One phase of an alternator, 69 A rms, enters a rectifier through this conductor, which lies inside a resin board (Z = -3 to 0, lower edge at Y = -14.5) between Z = -2.1 and -0.9. The stator wire, 1.3 to 2 mm, is soldered in front of the board at X = 29, Y about -13. Two diode leads, 1.5 mm wide, 49 A rms each, stand out of the front to Z = -7.4 at X = 19 and 23, with their lower faces at Y = -2.1. A small diode's 1.35 mm wire lies on the plane Z = -0.9 along X = 14, from Y = -7 upward. Another phase fills the space below Y = -8 as far as X = 22, then its edge falls at 25° to X = 25.2; keep 0.8 mm of resin to it. 200,000 a year, in hot air.

High current in a thin board means copper, and ETP sheet of 1.2 mm, stamped and bent in one progressive tool, gives track and terminals in one piece. Tin plate keeps it solderable.

The track runs from Y = -7 to -4.8, which leaves 1.0 mm to the other phase. Its 2.2 x 1.2 = 2.6 mm² carries one branch at 49 / 2.6 = 19 A/mm²; that is high, but the path is short. Past X = 22 it turns down at 25°, parallel to its neighbour, and widens to the 4 mm root of the stator tab.

Two prongs bend out so that their faces lie against the diode leads at Y = -2.1. They are 2.4 wide in the bend and 1.5 beyond, like the leads. The stator tab is 2.2 wide and stands 3.5 mm out of the board. All bends have a 1.0 inside radius.

At the other end a spur runs to X = 12.5, past the small diode's wire, and gives it 2.2 mm of length to solder on.

CAD program (FreeCAD, mm):

```python
"""U strip."""

import FreeCAD as App
import Part
from FreeCAD import Vector
from math import radians, tan

NEGATIVE_UNDER = 5
POSITIVE_UNDER = 8
STATION = 14
STATIONS = [k * STATION for k in (1.5, 0.5, -0.5, -1.5)]
WINDOWS = [STATION, 0, -STATION]
LEAD_T = 1.2
LEAD_Y = (NEGATIVE_UNDER - POSITIVE_UNDER) / 2
BOARD_T = 3
STRIP_T, BEND_R, STRIP_R, RELIEF = 1.2, 1, 0.4, 0.5
STRIP_FRONT = -(BOARD_T + STRIP_T) / 2
PRONG_X, PRONG_W, PRONG_TIP, TAB_R = 2, 1.5, -7.4, 0.7
PRONG_ROOT = LEAD_Y - LEAD_T / 2 - STRIP_T - BEND_R
OUTER_TAB, TAB_W, TAB_ROOT, TAB_TIP = 29, 2.2, -11.5, -6.5
PRONG_BEND_W, TAB_BEND_W = 2.4, 4               # the tabs stay wide up to the board's face
UPPER = (-7, PRONG_ROOT - RELIEF)
KNEE_X, KNEE_ANGLE = 22, 25                     # where the track turns down to its tab
MITRE = 3
SPUR = 1.5


def lean(depth, draft):
    return depth * tan(radians(draft))


def tooth(x, width, foot, top):
    """Four corners of a tooth on a track's upper edge, from right to left."""
    return [(x + width / 2, foot), (x + width / 2, top), (x - width / 2, top), (x - width / 2, foot)]


def phase_layout(station, window):
    """The buried outline of a stator strip, and its tabs (x, root, width in the bend, width, tip, way). A spur runs past the small diode's wire, which lies at X = window."""
    left, right = OUTER_TAB - TAB_BEND_W / 2, OUTER_TAB + TAB_BEND_W / 2
    prongs = [station + PRONG_X, station - PRONG_X]
    fork = [p for x in prongs for p in tooth(x, PRONG_BEND_W, UPPER[1], PRONG_ROOT)]
    spur = [(window - SPUR, UPPER[1]), (window - SPUR, UPPER[0])]
    # along the upper track, which widens toward the tab
    points = fork + spur + [(KNEE_X, UPPER[0]), (left, UPPER[0] - lean(left - KNEE_X, KNEE_ANGLE)), (left, TAB_ROOT), (right, TAB_ROOT),
                            (right, UPPER[1] - MITRE), (right - MITRE, UPPER[1])]
    tabs = [(x, PRONG_ROOT, PRONG_BEND_W, PRONG_W, PRONG_TIP, 1) for x in prongs]
    tabs += [(OUTER_TAB, TAB_ROOT, TAB_BEND_W, TAB_W, TAB_TIP, -1)]
    return points, tabs


U_LAYOUT = phase_layout(STATIONS[0], WINDOWS[0])


def bent_tab(bend_w, width, tip):
    """A tab that leaves the strip toward +Y and turns out through the board's face."""
    x, low, high = bend_w / 2, STRIP_FRONT, STRIP_FRONT + STRIP_T
    section = Part.Face(Part.makePolygon([Vector(-x, 0, low), Vector(-x, 0, high), Vector(x, 0, high),
                                          Vector(x, 0, low), Vector(-x, 0, low)]))
    bend = section.revolve(Vector(0, 0, STRIP_FRONT - BEND_R), Vector(-1, 0, 0), 90)
    leg = Part.makeBox(width, STRIP_T, STRIP_FRONT - BEND_R - tip, Vector(-width / 2, BEND_R, tip))
    corners = [e for e in leg.Edges if e.CenterOfMass.z < tip + 0.01 and abs(e.CenterOfMass.x) > 0.01]
    return bend.fuse(leg.makeFillet(TAB_R, corners))


def strip(points, tabs):
    roots = [root for _, root, *_ in tabs]
    outline = [Vector(x, y, STRIP_FRONT) for x, y in points]
    flat = Part.Face(Part.makePolygon(outline + outline[:1])).extrude(Vector(0, 0, STRIP_T))
    corners = [e for e in flat.Edges if e.BoundBox.ZLength > STRIP_T / 2
               and all(abs(e.CenterOfMass.y - root) > 0.01 for root in roots)]
    flat = flat.makeFillet(STRIP_R, corners)
    bent = []
    for x, root, bend_w, width, tip, way in tabs:
        place = App.Placement(Vector(x, root, 0), App.Rotation(Vector(0, 0, 1), 90 - 90 * way))
        bent.append(bent_tab(bend_w, width, tip).transformed(place.toMatrix()))
    return flat.multiFuse(bent).removeSplitter()


result = strip(*U_LAYOUT)
Part.show(result)
```
